- Pinion for the small DC motor of a toy robot.
- Motor shaft: 2 mm steel, knurled, 9.4 mm long from the motor's front face. A nose on that face stands out 1.7 mm.
- Speed 8,000 rpm; torque 0.8 N mm.
- Partner: an acetal crown wheel with 32 teeth, module 0.5, 20° pressure angle. Its axis crosses the motor's at a right angle, 15.9 mm from the front face. Its teeth lie 6.6 to 7.9 mm from that face, and their roots 3.05 mm from the motor's axis.
- Reduction wanted: about 3.5 to 1.
- This is the fastest mesh in the toy and children hear it, so it should run quietly.
- 100,000 a year, pressed on before the motor goes in.

Nine teeth give 32/9 = 3.56 to 1. That few teeth would be badly undercut, so the profile is shifted by 0.45 module, which removes nearly all of it. The tips are 5.85 mm across and clear the crown's roots by 0.12 mm.

The tooth force is tiny: 0.8/2.25 = 0.36 N. Metal would be wasted here, and noisy at 8,000 rpm. Moulded nylon is cheap and quiet, and wears well against acetal.

The pinion is 4.5 mm long and sits flush with the shaft's end, from 4.9 to 9.4 mm off the motor. This covers the crown's 1.3 mm band with at least 1.5 mm to spare at each end, so its place on the shaft needs no care. The same length gives the press fit its grip. The bore is 1.95 mm on the 2 mm knurl, with nearly 0.9 mm of nylon between it and the tooth roots.

The part in FreeCAD (millimetres):

```python
"""Motor pinion. z = 0 is the end flush with the shaft's, 9.4 mm off the motor's front face; +Z points to the motor."""

import math
import FreeCAD as App
import Part
from FreeCAD import Vector

MODULE, TEETH = 0.5, 9
SHIFT, TRIM = 0.45, 0.1  # shift, and trim of the tips, in modules
PRESSURE_ANGLE = 20
BACKLASH = 0.04
PINION_L, PINION_BORE = 4.5, 1.95

pitch_r = MODULE * TEETH / 2
tip_r = pitch_r + MODULE * (1 + SHIFT - TRIM)
root_r = pitch_r - MODULE * (1.25 - SHIFT)
base_r = pitch_r * math.cos(math.radians(PRESSURE_ANGLE))


def involute(angle):
    return math.tan(angle) - angle


def half_tooth(r):
    """Half the angle that a tooth takes up at radius r."""
    alpha = math.radians(PRESSURE_ANGLE)
    thick = MODULE * (math.pi / 2 + 2 * SHIFT * math.tan(alpha)) - BACKLASH
    return thick / (2 * pitch_r) + involute(alpha) - involute(math.acos(min(base_r / r, 1)))


def polar(r, angle, z=0.0):
    return Vector(r * math.cos(angle), r * math.sin(angle), z)


def teeth():
    """A spur gear's outline, with a tooth on +X."""
    pitch = 2 * math.pi / TEETH
    radii = (root_r, base_r, (base_r + tip_r) / 2, tip_r)
    edges = []
    for k in range(TEETH):
        rise, fall = [[polar(r, k * pitch + side * half_tooth(r)) for r in radii] for side in (-1, 1)]
        following = polar(root_r, (k + 1) * pitch - half_tooth(root_r))
        edges += [
            Part.LineSegment(rise[0], rise[1]).toShape(),
            Part.Arc(rise[1], rise[2], rise[3]).toShape(),
            Part.LineSegment(rise[3], fall[3]).toShape(),
            Part.Arc(fall[3], fall[2], fall[1]).toShape(),
            Part.LineSegment(fall[1], fall[0]).toShape(),
            Part.LineSegment(fall[0], following).toShape(),
        ]
    return Part.Face(Part.Wire(edges))


pinion = teeth().extrude(Vector(0, 0, PINION_L))
bore = Part.makeCylinder(PINION_BORE / 2, PINION_L + 2, Vector(0, 0, -1))

result = pinion.cut(bore)
Part.show(result)
```
